- Lowest plate of a 210 mm racing quadcopter; it clamps four separate arms from below. 1,500 a year.
- Datum: the middle between the rotors, x across, nose toward −y. Motors at (±82.5, ±65).
- Arms: 4 mm thick, about 21 mm wide, 28° off the x axis, lying on top. Their inner ends are 81 mm from the motors.
- Each arm is located by two 2.5 mm dowels fixed in this plate, at (±20.9, ±24.3) and (±14.3, ±36.7), and held by M3 bolts at (±24.6, ±28.0) and (±19.4, ±37.7).
- M3 screws for posts: (±15.4, ±29.3), (±14, 68), (±14, −90).
- A key must reach screw heads above the plate, on a 30.5 mm square round the datum.
- Solder joints hang down at (±5, 71.5) and need air under them.
- The nose must also take a board camera's plate, whose tab needs a slot 8.5 × 1.8 mm at (0, −82.5).
- Load: 10 N upward at each motor. Crashes and grass landings; light weight matters.

Thrust tries to fold each arm about its bolts with 10 × 68.5 = 685 N mm. If this plate took all of it across the arm's width, less two 3.2 mm holes, a 2.5 mm thickness would see 45 MPa. Carbon fabric in epoxy stands 550 MPa along its fibres, which run along and across the plate. The arms bend it 28° off them, where a shear strength of about 80 MPa limits it to some 190 MPa. That is still four times the stress, and the sheet is light, so I use that. It comes as flat sheet, and a router cuts outline and holes.

Ears follow each arm out to 62.5 mm from its motor, to shorten the free arm. Between them the plate draws in to a waist, because nothing needs support there.

Screw holes are 3.2 mm. The dowel holes are routed small and reamed to 2.48 mm, because a router doesn't hold hundredths, so the dowels press in and stay when an arm comes off. Four more 3.2 mm holes let the key through.

The rear window, 19 × 31 mm, clears the solder joints. Three more along the belly and one in the nose take out weight. The nose also has a dog-bone slot.

CAD program (CadQuery, mm):

```python
"""Bottom plate."""

from math import cos, radians, sin
import cadquery as cq

MOTOR_X, MOTOR_Y = 82.5, 65
ARM_ANGLE = 28
BOTTOM_T = 2.5
POST_X = 14
FRONT_POST_Y = -90
TAIL_POST_Y = 68
M3_CLEAR = 3.2
BOLT_ALONG, BOLT_ACROSS, POST_ALONG = -68.5, 5.5, -76  # on an arm, from its motor
DOWEL_ALONG = -73.5
DOWEL_ACROSS = 7
DOWEL_D = 2.5
DOWEL_FIT = 0.02
EAR_ALONG, EAR_ACROSS = -62.5, 10.5
BODY_HALF, WAIST_HALF, WAIST_Y = 17.8, 19.2, 18.5
NOSE_Y = -93.5
NOSE_LIP = 0.8
NOSE_LIP_HALF = 11.5
TAIL_Y = 76
NOSE_WINDOW, NOSE_WINDOW_Y = (15.5, 15), -62.5
BELLY_WINDOWS = [(0, 20, 22), (-30, 9, 14), (30, 9, 14), (58, 19, 31)]  # y, width, length; the last one clears the battery leads' joints
DOGBONE_L = 8.5
DOGBONE_W = 1.8
DOGBONE_D = 2.4
NOSE_DOGBONE_Y = -82.5
STACK_PITCH = 30.5
ROTORS = [("rear right", -1, 1, -1, -2), ("front right", -1, -1, 1, -8), ("front left", 1, -1, -1, -51), ("rear left", 1, 1, 1, -32)]


def on_arm(along, across, side=1, end=1):
    """A point of an arm in plan; across counts toward the craft's waist."""
    a = radians(ARM_ANGLE)
    return side * (MOTOR_X + along * cos(a) + across * sin(a)), end * (MOTOR_Y + along * sin(a) - across * cos(a))


def pair(x, y):
    return [(-x, y), (x, y)]


def mirrored(half):
    return half + [(-x, y, r) for x, y, r in reversed(half)]


CORNERS = [(side, end) for _, side, end, _, _ in ROTORS]
ARM_BOLTS = [on_arm(BOLT_ALONG, k * BOLT_ACROSS, *c) for c in CORNERS for k in (-1, 1)]
DOWELS = [on_arm(DOWEL_ALONG, k * DOWEL_ACROSS, *c) for c in CORNERS for k in (-1, 1)]
TAIL_POSTS = pair(POST_X, TAIL_POST_Y)
FRONT_POSTS = pair(POST_X, FRONT_POST_Y)
DECK_POSTS = [on_arm(POST_ALONG, 0, *c) for c in CORNERS] + TAIL_POSTS
STACK = [(side * STACK_PITCH / 2, end * STACK_PITCH / 2) for side, end in CORNERS]
EARS = [(*on_arm(EAR_ALONG, -EAR_ACROSS, 1, -1), 1.5), (*on_arm(EAR_ALONG, EAR_ACROSS, 1, -1), 3), (WAIST_HALF, -WAIST_Y, 10),
        (WAIST_HALF, WAIST_Y, 10), (*on_arm(EAR_ALONG, EAR_ACROSS), 3), (*on_arm(EAR_ALONG, -EAR_ACROSS), 8)]
TAIL = [(21.5, 58, 6), (BODY_HALF + 0.5, 63, 6), (BODY_HALF + 0.5, TAIL_Y, 4)]


def rounded(corners):
    """A polygon of (x, y, radius) corners."""
    points = [c[:2] for c in corners]
    sketch = cq.Sketch().polygon([*points, points[0]])
    for x, y, r in corners:
        if r:
            sketch = sketch.reset().vertices(cq.selectors.NearestToPointSelector((x, y, 0))).fillet(r)
    return sketch.reset()


def window(y, width, length, r):
    """The cutter of a window with rounded corners."""
    return (
        cq.Workplane("XY")
        .box(width, length, BOTTOM_T, centered=(True, True, False))
        .edges("|Z")
        .fillet(r)
        .translate((0, y, 0))
    )


def dogbone(y):
    """The slot for the tab of a board camera's plate."""
    ends = cq.Workplane("XY").pushPoints(pair(DOGBONE_L / 2, y)).circle(DOGBONE_D / 2).extrude(BOTTOM_T)
    return cq.Workplane("XY").center(0, y).rect(DOGBONE_L, DOGBONE_W).extrude(BOTTOM_T).union(ends)


nose = [(NOSE_LIP_HALF, NOSE_Y - NOSE_LIP, 1), (NOSE_LIP_HALF + 1.5, NOSE_Y, 2), (BODY_HALF, NOSE_Y, 3), (BODY_HALF, EARS[0][1], 1.5)]
plate = cq.Workplane("XY").placeSketch(rounded(mirrored([*nose, *EARS, *TAIL]))).extrude(BOTTOM_T)

plate = plate.cut(window(NOSE_WINDOW_Y, *NOSE_WINDOW, 1.2))
for y, width, length in BELLY_WINDOWS:
    plate = plate.cut(window(y, width, length, 3))

holes = (
    cq.Workplane("XY")
    .pushPoints([*ARM_BOLTS, *DECK_POSTS, *FRONT_POSTS])
    .circle(M3_CLEAR / 2)
    .pushPoints(STACK)  # a key reaches the stack's screws
    .circle(M3_CLEAR / 2)
    .pushPoints(DOWELS)
    .circle((DOWEL_D - DOWEL_FIT) / 2)
    .extrude(BOTTOM_T)
)
plate = plate.cut(holes).cut(dogbone(NOSE_DOGBONE_Y))

result = plate
```
